Staff at a restaurant change a serving robot's 3.6 kg battery by sliding it in from the back along a flat metal floor, often without a clear view. One of these parts on each side steers it. From the battery's centreline and the wheel axle, the pack is 110 mm wide and 105 high, and its case lies from 60 mm ahead of the axle to 140 behind. Two steel straps, 97 mm high inside, stand on the guides and must clear the pack's top by 2 mm; their M5 screws pass at 75 mm from the centreline, 40 ahead of the axle and 72 behind. A 7 mm motor lead rises 90 mm out, level with the axle, and moves a little, while screw heads begin 85.5 mm out. The yearly need is 600.

The pack's plastic case should slide past something soft and slippery, so I use acetal. The shape is flat, which means it can be routed from 10 mm sheet, outline and both holes in one clamping. It should not be laser-cut: acetal gives off formaldehyde and burns with a flame that is hard to see, and at this thickness the guiding face would come out tapered and melted.

The thickness follows from the straps: 105 + 2 - 97 = 10 mm. The guiding face stands 57 mm from the centreline, which leaves the pack 2 mm of play on each side. Over the last 30 mm it flares outward by 8 mm, so a pack pushed in off-centre finds its way. The guide runs on to 165 mm behind the axle, 25 mm past the case, so the flare meets the pack early.

The outer edge is at 84 mm, 1.5 mm short of the screw heads. A shallow notch, 40 mm long and 6 deep, widens the gap to the motor lead from 2.5 to 8.5 mm.

Nothing on it is handed, so the same piece turned over serves the other side.

The model, in build123d:

```python
"""Battery guide. The left one, flared toward the back (+y), where the pack comes in; turned over, it is the right one."""

from build123d import *

BATTERY = (110, 200, 105)
BAY_PLAY = 2
STRAP_YS = (-40, 72)
STRAP_FOOT = 84
STRAP_SCREW = 75
BAY_GUIDE_Y, BAY_GUIDE_T, BAY_FLARE, BAY_NOTCH = (-58, 165), 10, (8, 30), (78, 40, 5)  # the notch clears the motor's lead
CLEAR = {3: 3.4, 4: 4.5, 5: 5.5, 6: 6.6, 8: 9}  # ISO 273, medium


def bore(spots, d):
    """Holes along z, right through the piece being built."""
    with Locations(*spots):
        Cylinder(d / 2, 3000, mode=Mode.SUBTRACT)


BAY_GUIDE_HOLES = [(STRAP_SCREW, y) for y in STRAP_YS]

face, (front, back), (flare, run), (notch, length, radius) = BATTERY[0] / 2 + BAY_PLAY, BAY_GUIDE_Y, BAY_FLARE, BAY_NOTCH
with BuildPart() as guide:
    with BuildSketch() as outline:
        Polygon((face, front), (STRAP_FOOT, front), (STRAP_FOOT, back), (face + flare, back), (face, back - run), align=None)
        fillet(outline.vertices(), 4)
        with Locations((notch, 0)):
            RectangleRounded(length, length, radius, align=(Align.MIN, Align.CENTER), mode=Mode.SUBTRACT)
    extrude(amount=BAY_GUIDE_T)
    bore(BAY_GUIDE_HOLES, CLEAR[5])

result = guide.part
```
